In a micro servo's gear train, this gear takes the motor's speed down and passes the drive to a slower wheel. Height 0 is the pad that it rests on; millimetres.

- Runs free on a fixed steel pin, Ø0.6.
- Driven by a nylon pinion 3.73 away: 8 teeth, module 0.14, shift +0.7, tip Ø1.53, heights −0.2 to 1.0. Reduction 45:8.
- Drives a nylon wheel 3.925 away on the other side: 42 teeth, module 0.15, shift −0.52, tip Ø6.58, heights 1.1 to 1.8, able to rise 0.15. Reduction 42:10.
- All teeth 20°.
- Another gear on the same pin rests on its top at height 2.0.
- At stall the driving pinion gives 0.12 mN·m, which is 0.68 mN·m on this gear (× 45/8). This gear turns at up to about 5,700 rpm, greased.
- One per servo, 300,000 servos a year.

Both mates are nylon, so I choose acetal for an unlike pair in each mesh. Wheel and pinion are moulded as one piece, which leaves no joint to slip.

The wheel has 45 teeth and is 0.8 thick. That stays inside the driving pinion's length and leaves 0.3 under the neighbouring 42-tooth wheel, so there is still a gap if this gear rises. The 10-tooth pinion runs from there to height 2.0, reaches past the driven wheel even when that rises, and carries the next gear.

The pinion has a tip of 1.93 and a shift of 0.55. Round the 0.63 bore only 0.28 of rim remains below the teeth. That is thin, but the pinion is short and the steel pin backs it. The tooth ends are chamfered for assembly.

Three gates feed the wheel evenly from below. Their stubs sit in recesses 0.27 deep, clear of the pad.

The part in FreeCAD (millimetres):

```python
"""Gear 1."""

import math
import FreeCAD as App
import Part
from FreeCAD import Vector

RUNNING = 0.03
END_PLAY = 0.15  # each gear stack is drawn on its pad and can rise this far
PASSING = 2 * END_PLAY  # between wheels that pass over each other, so that half is left when one has risen
GAP = 0.05
LEAD_IN = 0.1
DECK = 8.25


class Stage:
    def __init__(self, module, pinion, wheel, shift, pinion_tip, wheel_tip, centres, phase=0):
        self.module = module
        self.pinion = pinion
        self.wheel = wheel
        self.shift = shift
        self.pinion_tip = pinion_tip
        self.wheel_tip = wheel_tip
        self.centres = centres
        self.phase = phase


MOTOR_CENTRES, CENTRES = 3.73, 3.925  # motor to gear pin, and gear pin to output
STAGE_1 = Stage(0.14, 8, 45, 0.7, 1.53, 6.54, MOTOR_CENTRES)
STAGE_2 = Stage(0.15, 10, 42, 0.55, 1.93, 6.58, CENTRES)
PRESSURE_ANGLE, SPARE_CENTRES = 20, 0.02  # the centres stand this far outside a tight mesh, which gives the backlash
TIP_CLEARANCE, ROOT_ROUND, TOOTH_LEAD_IN = 0.04, 0.5, 0.15  # the root's rounding is in modules
FACE_1 = 0.8
FACE_2 = 0.7
THRUST_BOSS_HEIGHT = 0.1  # gear 3 stands on gear 1 with it, out of reach of gear 2's teeth
GEAR_1_Z = DECK + PASSING
GEAR_2_Z = GEAR_1_Z + FACE_1 + PASSING
GEAR_3_Z = GEAR_2_Z + FACE_2 + PASSING
GATES, GATE_CIRCLE, GATE_RECESS, GATE_DEPTH = 3, 1.9, 1.0, 0.3  # recesses under each wheel sink the stubs of its gates
PIN = 0.6


def polar(radius, degrees):
    return Vector(radius * math.cos(math.radians(degrees)), radius * math.sin(math.radians(degrees)), 0)


def involute(angle):
    return math.tan(angle) - angle


def gear_outline(module, teeth, shift, tip, root, first_tooth):
    """Involute spur teeth with fully rounded roots, between two radii; first_tooth is the angle of a tooth's middle, in pitches from X."""
    pressure = math.radians(PRESSURE_ANGLE)
    base = module * teeth / 2 * math.cos(pressure)
    foot = max(base, root + ROOT_ROUND * module)

    def half_tooth(radius):
        at_pitch = (math.pi / 2 + 2 * shift * math.tan(pressure)) / teeth
        return math.degrees(at_pitch + involute(pressure) - involute(math.acos(base / radius)))

    def flank_edge(middle, side):
        curve = Part.BSplineCurve()
        curve.interpolate([polar(radius, middle + side * half_tooth(radius)) for radius in flank])
        return curve.toShape()

    step, flank = 360 / teeth, [foot + share * (tip - foot) for share in (0, 0.1, 0.3, 0.6, 1)]
    edges = []
    for tooth in range(teeth):
        middle = (tooth + first_tooth) * step
        edges.append(flank_edge(middle, -1))
        edges.append(Part.LineSegment(polar(tip, middle - half_tooth(tip)), polar(tip, middle + half_tooth(tip))).toShape())
        edges.append(flank_edge(middle, 1))
        edges.append(Part.Arc(polar(foot, middle + half_tooth(foot)), polar(root, middle + step / 2), polar(foot, middle + step - half_tooth(foot))).toShape())
    return Part.Face(Part.Wire(edges))


def pinion_outline(stage):
    root = stage.centres - stage.wheel_tip / 2 - TIP_CLEARANCE
    return gear_outline(stage.module, stage.pinion, stage.shift, stage.pinion_tip / 2, root, stage.phase)


def wheel_outline(stage):
    """The wheel takes the shift that is left by the pinion at these centres."""
    pressure, teeth = math.radians(PRESSURE_ANGLE), stage.pinion + stage.wheel
    working = math.acos(stage.module * teeth / 2 * math.cos(pressure) / (stage.centres - SPARE_CENTRES))
    shift = (involute(working) - involute(pressure)) * teeth / 2 / math.tan(pressure) - stage.shift
    root = stage.centres - stage.pinion_tip / 2 - TIP_CLEARANCE
    return gear_outline(stage.module, stage.wheel, shift, stage.wheel_tip / 2, root, 0.5)


def pinion_teeth(stage, start, end):
    """A pinion whose teeth are chamfered at the end that slides into mesh."""
    length = end - start
    teeth = pinion_outline(stage).translated(Vector(0, 0, start)).extrude(Vector(0, 0, length))
    top = stage.pinion_tip / 2 - TOOTH_LEAD_IN
    envelope = Part.makeCone(top + length, top, length, Vector(0, 0, start))
    # the cone's seam goes between two teeth, so that no chamfer is split
    envelope.rotate(Vector(0, 0, 0), Vector(0, 0, 1), (stage.phase + 0.5) * 360 / stage.pinion)
    return teeth.common(envelope)


def gate_spots(face):
    """The floors of the gate recesses under a wheel of this width."""
    floor = Vector(0, 0, min(GATE_DEPTH, face / 3))
    return [polar(GATE_CIRCLE, 360 * count / GATES) + floor for count in range(GATES)]


def wheel(stage, face):
    disc = wheel_outline(stage).extrude(Vector(0, 0, face))
    for spot in gate_spots(face):
        disc = disc.cut(Part.makeCone(GATE_RECESS / 2 + GAP, GATE_RECESS / 2, GATE_DEPTH, spot - Vector(0, 0, GATE_DEPTH)))
    return disc


def bore(diameter, start, end):
    """A bore along Z whose mouth at start has a lead-in; it is subtracted from a piece."""
    lead = min(LEAD_IN, diameter / 12)
    mouth = Part.makeCone(diameter / 2 + lead, diameter / 2, lead, Vector(0, 0, start))
    return mouth.fuse(Part.makeCylinder(diameter / 2, end - start - lead, Vector(0, 0, start + lead)))


driven = STAGE_1
face = FACE_1
driving = STAGE_2
height = GEAR_3_Z - THRUST_BOSS_HEIGHT - GEAR_1_Z
shaft = PIN

gear = wheel(driven, face).fuse(pinion_teeth(driving, face, height)).removeSplitter()
gear = gear.cut(bore(shaft + RUNNING, 0, height))

result = gear
Part.show(result)
```
